When the robot backs into a wall or a sill, something must touch before its switches do. Two guards, 200 mm apart, stand on the hull's flat rear wall, which is 3 mm 5052 sheet.

Measure from the wall's outer face, and down from the underside of the deck cover's rear flange. The switches, fuses and sockets stand out up to 35 mm and occupy heights from 19 to 199 mm below the flange. The nearest is the stop button, which is put in from behind the robot after the guards are welded on. Its round collar is 52 mm across, with its middle 30 mm outboard of the right guard's middle and 45 mm below the flange. The flange itself rests on the guards: it reaches 24 mm from the wall, and an M4 screw 15 mm from the wall draws it down on each guard.

The hardest steady push is both drives stalled against one guard, 500 N. The robot weighs 58 kg and can back into the end of a sill, with one guard alone, at 0.88 m/s. The guards live outdoors. 40 a year.

The guard is a flat bow, laser-cut from 8 mm 5052 plate and welded on edge to the wall. It stands out 48 mm, 13 beyond the furthest switch, and runs 224 mm down, past the lowest one.

Its top is flat for the first 24 mm, where the cover's flange lies, then slopes away. The top leg is 18 mm high because it takes an M4 thread 10 mm deep from above. The 8 mm plate leaves 2 mm of metal on each side of that thread.

Two windows save weight and leave a middle leg, so the 14 mm outer bar spans only 87 mm at a time. Pushed in mid-span with 500 N, and counted as freely supported, it bends at 500 × 87 / 4 / 261 mm³ = 42 MPa.

A bump at full speed is harder: 58 kg × (0.88 m/s)² / 2 = 22 J. If the sill's edge strikes mid-span and the bar takes it all, the bar folds at 4 × 392 mm³ × 160 MPa / 87 mm = 2.9 kN. With the drives still pushing it gives 22 J / (2.9 − 0.5) kN = 9 mm, of the 13 before the switches. It stays bent, and the wall behind it may be dented too, so look at both after such a bump and renew a bent guard. The guards don't keep off a narrow post that comes in outboard of them: it meets the switches first.

With its middle 30 mm from the right guard's, the stop button's collar has no gap to the plate: 30 − 26 − 4 = 0 mm. The button has to pass the outer bar on its way in, and a small error in welding would stop it. The rear wall's designer is therefore asked to move the button's hole 3 mm outboard before the wall is cut, which leaves 33 − 26 − 4 = 3 mm. The guards stay 200 mm apart, and their screw holes in the cover stay where they are.

The model, in OpenSCAD:

```openscad
/* Rear guard. A bow that meets a wall or sill before the switches do; its top takes a screw of the cover. x runs rearward from the wall, and y up from the ground: the underside of the cover's flange is at y = 420 */

$fn = 96;

SHEET = 2;
COVER_FLANGE = 22;
GUARD_T = 8;
GUARD_DEPTH = 48;
GUARD_BAR = 14;
GUARD_TOP = 420;
GUARD_FOOT = 196;
PITCH = 0.7;  // of M4
DEPTH = 10;  // of the blind hole
eps = 0.01;

GUARD_SCREW = [SHEET + COVER_FLANGE / 2 + 2, GUARD_TOP, GUARD_T / 2];

middle = (GUARD_TOP + GUARD_FOOT) / 2;
nose = GUARD_DEPTH - COVER_FLANGE - SHEET;
nose_r = 15;


// A blind thread from the face down, with two pitches of tapping hole under it.
module tapped_hole(size, depth, pitch) {
    translate([0, 0, -depth])
        cylinder(d = size, h = depth + eps);
    translate([0, 0, -depth - 2 * pitch])
        cylinder(d = size - pitch, h = 2 * pitch + eps);
}


module outline() {
    inset = nose + nose_r * tan(22.5);  // from either end to the centre of a rounding
    hull() {
        translate([0, GUARD_FOOT])
            square([GUARD_DEPTH - nose, GUARD_TOP - GUARD_FOOT]);
        for (y = [GUARD_TOP - inset, GUARD_FOOT + inset])
            translate([GUARD_DEPTH - nose_r, y])
                circle(nose_r);
    }
}


// The opening between one end and the middle bar, open towards the wall.
module window(end, way) {
    outer = end + way * 18;
    inner = middle - way * GUARD_BAR / 2;
    side = GUARD_DEPTH - GUARD_BAR;
    hull() {
        translate([-eps, min(outer, inner)])
            square([2 * eps, abs(outer - inner)]);
        translate([side - 16, outer + way * 16])
            circle(16);
        translate([side - 6, inner - way * 6])
            circle(6);
    }
}


difference() {
    linear_extrude(GUARD_T)
        difference() {
            outline();
            window(GUARD_TOP, -1);
            window(GUARD_FOOT, 1);
        }
    translate(GUARD_SCREW)
        rotate([-90, 0, 0])
            tapped_hole(4, DEPTH, PITCH);
}
```
